This part closes the top of a jug's tap. Heights are from the tap's shank axis.
- Screws on the tap body: male thread 22.4 mm at the root, 24.4 mm at the crest, 2 mm pitch, 2.5 turns from 9.4 mm up. It is right-handed and starts at the right-hand side, seen from the front; its ridge is 0.7 mm wide at the crest, with flanks that lean 10°. It seats on a 26.8 mm collar at 8.5 mm.
- Clamps a soft rim, 17 to 22 mm across on top and 2 mm thick, lying at 16 mm. It should be squeezed by about 20%.
- Holds down a spring, 11.5 mm outside and 9.5 mm inside, whose upper end is at 19 mm: 16 to 22 N.
- Guides a 7 mm stem with flats 5.2 mm apart, and stops its 8.5 mm collar, whose top is at 12.3 mm, within 5 mm of lift. The lever needs up to 3.9 mm of it.
- A lever pivots on the stem at 26.2 mm. Its foot, 12.3 mm wide, reaches 4.2 mm below the pivot and slides on this part's top.
- Tightened by hand, it must leave the stem's flats facing sideways.
- 100,000 a year, from moulds without unscrewing cores.

Seat, clamp, spring and cam all refer to this part, so its heights matter most. It is polypropylene, injection moulded and parted at its rim. The mould can't unscrew, so the thread is cut afterwards, with the guide's flats held on a key. That times the thread: when the skirt seats on the collar, the stem faces the right way.

Inside, the clamping face is at 17.6 mm and squeezes the 2 mm rim to 1.6 mm. The spring bears at 19 mm round a short spigot that centres it.

The guide runs from 17 to 21.5 mm with 0.1 mm of play a side; its lower end stops the stem's collar after 4.7 mm.

On top, a 19 mm boss gives the lever's foot a flat track. It ends at 21.5 mm, 0.5 mm below the shut lever, so the full spring force reaches the valve seat. Thirty-two fine ribs round the skirt give fingers a grip.

The model, in FreeCAD:

```python
"""Bonnet. Its thread is timed to the guide's flats: seated on the body's collar, it holds the lever facing forward."""

import FreeCAD as App
import Part
from FreeCAD import Vector
from math import radians, sin, tan


class Thread:
    def __init__(self, crest, tip, bore, pitch, flat, play, flank):
        self.crest, self.tip, self.bore = crest, tip, bore
        self.pitch, self.flat, self.play, self.flank = pitch, flat, play, flank


SQUEEZE = 0.8  # fitted thickness of a seal over its free thickness
CHAMBER = Thread(12.2, 11.3, 12.35, 2, 0.7, 0.2, 10)
BODY_TOP = 16
CHAMBER_THREAD_Z, CHAMBER_TURNS = 9.4, 2.5
CUP_RIM_T = 2
STEM_R = 3.5
STEM_W = 5.2
GUIDE_PLAY = 0.1
SPRING_WIRE = 1
SPRING_OD = 11.5
SPRING_TOP = 19
BONNET_R, BONNET_Z, BONNET_TOP, BONNET_RIBS, BOSS_R, BOSS_TOP = 14.1, 8.5, 19.5, 32, 9.5, 21.5
BONNET_GROOVE = (CHAMBER, CHAMBER_THREAD_Z - CHAMBER.pitch, CHAMBER_TURNS + 1.15)
CLAMP_Z = BODY_TOP + SQUEEZE * CUP_RIM_T
SPIGOT_R = SPRING_OD / 2 - SPRING_WIRE - 0.1
GUIDE_Z = 17


def turned(*points):
    """A solid of revolution through points (radius, place along the axis); a third number rounds that corner."""
    outline = [Vector(p[0], 0, p[1]) for p in points]
    corners = []
    for i, p in enumerate(points):
        corner = outline[i]
        if len(p) == 2:
            corners.append([corner])
            continue
        radius = p[2]
        back = (outline[i - 1] - corner).normalize()
        ahead = (outline[(i + 1) % len(outline)] - corner).normalize()
        half = back.getAngle(ahead) / 2
        inward = (back + ahead).normalize()
        corners.append([
            corner + back * (radius / tan(half)),
            corner + inward * (radius / sin(half) - radius),
            corner + ahead * (radius / tan(half)),
        ])
    edges = []
    for i, corner in enumerate(corners):
        if len(corner) == 3:
            edges.append(Part.Arc(*corner).toShape())
        edges.append(Part.LineSegment(corner[-1], corners[(i + 1) % len(corners)][0]).toShape())
    return Part.Face(Part.Wire(edges)).revolve(Vector(0, 0, 0), Vector(0, 0, 1), 360)


def coil(thread, z, turns, foot, crest, flat):
    """A trapezoid wound about Z, starting at +X at height z."""
    half = flat / 2 + (crest - foot) * tan(radians(thread.flank))
    path = Part.Wire(Part.makeHelix(thread.pitch, thread.pitch * turns, crest).Edges)
    profile = Part.makePolygon([
        Vector(foot, 0, -half),
        Vector(crest, 0, -flat / 2),
        Vector(crest, 0, flat / 2),
        Vector(foot, 0, half),
        Vector(foot, 0, -half),
    ])
    return path.makePipeShell([profile], True, True).translated(Vector(0, 0, z))


def groove_sizes(thread):
    """The width of a female thread's root, and how far above the male ridge it lies when their flanks bear."""
    return thread.flat + thread.play - 2 * (thread.bore - thread.crest) * tan(radians(thread.flank)), thread.play / 2 - 0.02


def groove(thread, z, turns):
    width, above = groove_sizes(thread)
    return coil(thread, z + above, turns, thread.tip - 0.1, thread.bore, width)


def bonnet_blank():
    lip = BONNET_Z + 1.2
    bonnet = turned((CHAMBER.bore + 0.05, BONNET_Z), (BONNET_R + 0.55, BONNET_Z), (BONNET_R + 0.5, lip), (BONNET_R, lip),
                    (BONNET_R - 0.15, BONNET_TOP, 1), (BOSS_R + 0.5, BONNET_TOP, 0.5), (BOSS_R, BOSS_TOP, 0.8), (0, BOSS_TOP),
                    (0, GUIDE_Z), (SPIGOT_R - 0.15, GUIDE_Z), (SPIGOT_R, SPRING_TOP, 0.2), (BOSS_R - 2, SPRING_TOP, 0.5),
                    (BOSS_R - 1.5, CLAMP_Z), (CHAMBER.tip, CLAMP_Z), (CHAMBER.tip + 0.08, BONNET_Z + 0.7))
    rib = Part.makeCone(0.8, 0.65, BONNET_TOP - lip - 1.2, Vector(BONNET_R - 0.4, 0, lip))
    ribs = [
        rib.rotated(Vector(0, 0, 0), Vector(0, 0, 1), (i + 0.5) * 360 / BONNET_RIBS)
        for i in range(BONNET_RIBS)
    ]

    # the guide widens downwards by half a degree a side
    depth = BOSS_TOP - GUIDE_Z
    draft = depth * tan(radians(0.5))
    guide_r = STEM_R + GUIDE_PLAY
    half_w = STEM_W / 2 + GUIDE_PLAY
    flats = Part.Face(Part.makePolygon([
        Vector(-half_w - draft, -2 * STEM_R, GUIDE_Z),
        Vector(half_w + draft, -2 * STEM_R, GUIDE_Z),
        Vector(half_w, -2 * STEM_R, BOSS_TOP),
        Vector(-half_w, -2 * STEM_R, BOSS_TOP),
        Vector(-half_w - draft, -2 * STEM_R, GUIDE_Z),
    ])).extrude(Vector(0, 4 * STEM_R, 0))
    guide = Part.makeCone(guide_r + draft, guide_r, depth, Vector(0, 0, GUIDE_Z)).common(flats)
    return bonnet.fuse(ribs).removeSplitter().cut(guide)


result = bonnet_blank().cut(groove(*BONNET_GROOVE)).removeSplitter()
Part.show(result)
```
